In each joint of a camera head a hollow shaft joins a small motor to a strain wave reducer. Heights are along its axis, from the joint's mounting plane.

Requirements:
- Wave generator: bore 8 mm, from 9 to 20.1, driven by a 2 × 2 × 8 key and held from below by an M8 × 0.75 nut 4 mm thick.
- Bearings: 12 × 21 × 5 from 21.5, and 10 × 19 × 5 from 41.5.
- Magnet ring: bore 26, from 29 to 41, bonded on.
- Encoder hub: M8 × 0.5, seated on the upper bearing at 46.5, with a Ø10.025 pilot bore reaching to 48.5.
- A Ø3.5 measuring rod runs through the middle and must not be touched.
- Another hub turns above, its underside at 51.3.
- 2,400 rpm, 0.36 N m peak, damp air.
- 300 a year.

Everything here must run true on one axis, so the shaft is turned from 303 stainless, which cuts freely and doesn't rust, and its bearing seats are ground. They are 0.005 mm over size for a light press.

The diameters step up to a Ø29 collar, against which the magnet ring sits, and down again beyond it. Each part therefore goes on from its own end and meets a shoulder. The wave generator is clamped between its nut and the step at 20.1.

The bore is 4 mm at the key and 5 mm from the upper end down to about the front bearing. The keyway is 1.2 mm deep in a Ø8 shaft, which leaves 0.8 mm over the 4 mm bore; a 5 mm bore would leave 0.3. At 0.36 N m the key carries only 0.36 / 0.004 = 90 N. The upper end stops at 50.5, 0.8 mm below the hub above it.

The part in build123d (millimetres):

```python
"""Rotor shaft."""

import math
from functools import cache
from build123d import *

DRILL_POINT = 140
K5 = 0.005
LEAD, BREAK = 0.5, 0.3  # lead-in chamfer, broken edge
WAVE_L = 11.1
WAVE_BORE = 8
SPLINE_Z = 9
WAVE_TOP = SPLINE_Z + WAVE_L
STACK = 8
ROTOR_ID = 26
ROTOR_L = 12
STATOR_Z = 31
ROTOR_Z = STATOR_Z - (ROTOR_L - STACK) / 2
FRONT_D = 12
REAR_D = 10
BALL_B = 5
FRONT_Z, REAR_Z = 21.5, 41.5
SHAFT_BORE, SHAFT_END, SHAFT_TOP, COLLAR_OD = 4, 4, 50.5, 29  # the shaft ends 0.8 under the hub that turns above it
RELIEF_D, RELIEF_L = 5, 24
KEY_B, KEY_L, KEY_DEPTH, KEY_Z = 2, 8, 1.2, 15  # DIN 6885
REAR_TOP = REAR_Z + BALL_B
HUB_THREAD = 8
HUB_PILOT = 1


def section(*corners):
    """Half section for a revolve about z, from corners (diameter, z) or (diameter, z, chamfer); a negative chamfer is a radius."""
    with BuildSketch() as half:
        Polygon(*[(c[0] / 2, c[1]) for c in corners], align=None)
        for d, z, size in (c for c in corners if len(c) == 3):
            corner = half.vertices().sort_by_distance((d / 2, z, 0))[0]
            chamfer(corner, size) if size > 0 else fillet(corner, -size)
    return Plane.XZ * half.sketch


def at(places, z, down=True):
    """Hole mouths on a level; the holes run down from it, or up."""
    return Locations(*[Location((x, y, z), (0 if down else 180, 0, 0)) for x, y in places])


@cache
def drilling(d, depth, core, past):
    """The room of a blind hole: d to its depth, then the drill's core and point."""
    point = core / 2 / math.tan(math.radians(DRILL_POINT / 2))
    steps = [(d, -depth), (core, -depth)] if past else []
    with BuildPart() as room:
        revolve(section((0, 0), (d, 0), *steps, (core, -depth - past), (0, -depth - past - point)), Axis.Z)
    return room.part


def drilled(d, depth):
    add(drilling(d, depth, d, 0), mode=Mode.SUBTRACT)


bond, front, rear = ROTOR_ID - 0.03, FRONT_D + K5, REAR_D + K5
with BuildPart() as shaft:
    revolve(section((SHAFT_BORE, SHAFT_END), (WAVE_BORE, SHAFT_END, LEAD), (WAVE_BORE, WAVE_TOP), (front, WAVE_TOP, BREAK), (front, FRONT_Z + BALL_B), (FRONT_D + 2.5, FRONT_Z + BALL_B), (FRONT_D + 2.5, ROTOR_Z - 1.5),
                    (COLLAR_OD, ROTOR_Z - 1.5, BREAK), (COLLAR_OD, ROTOR_Z, BREAK), (bond, ROTOR_Z), (bond, ROTOR_Z + ROTOR_L - 2, LEAD), (REAR_D + 2.5, ROTOR_Z + ROTOR_L - 2), (REAR_D + 2.5, REAR_Z), (rear, REAR_Z),
                    (rear, REAR_TOP + HUB_PILOT, BREAK), (HUB_THREAD, REAR_TOP + HUB_PILOT), (HUB_THREAD, SHAFT_TOP, BREAK), (SHAFT_BORE, SHAFT_TOP)), Axis.Z)  # M8 x 0.75 at the lower end, M8 x 0.5 at the upper
    with BuildSketch(Plane.XZ.offset(-WAVE_BORE / 2)):
        with Locations((0, KEY_Z)):
            SlotOverall(KEY_L, KEY_B, rotation=90)
    extrude(amount=KEY_DEPTH, mode=Mode.SUBTRACT)
    with at([(0, 0)], SHAFT_TOP):
        drilled(RELIEF_D, RELIEF_L)

result = shaft.part
```
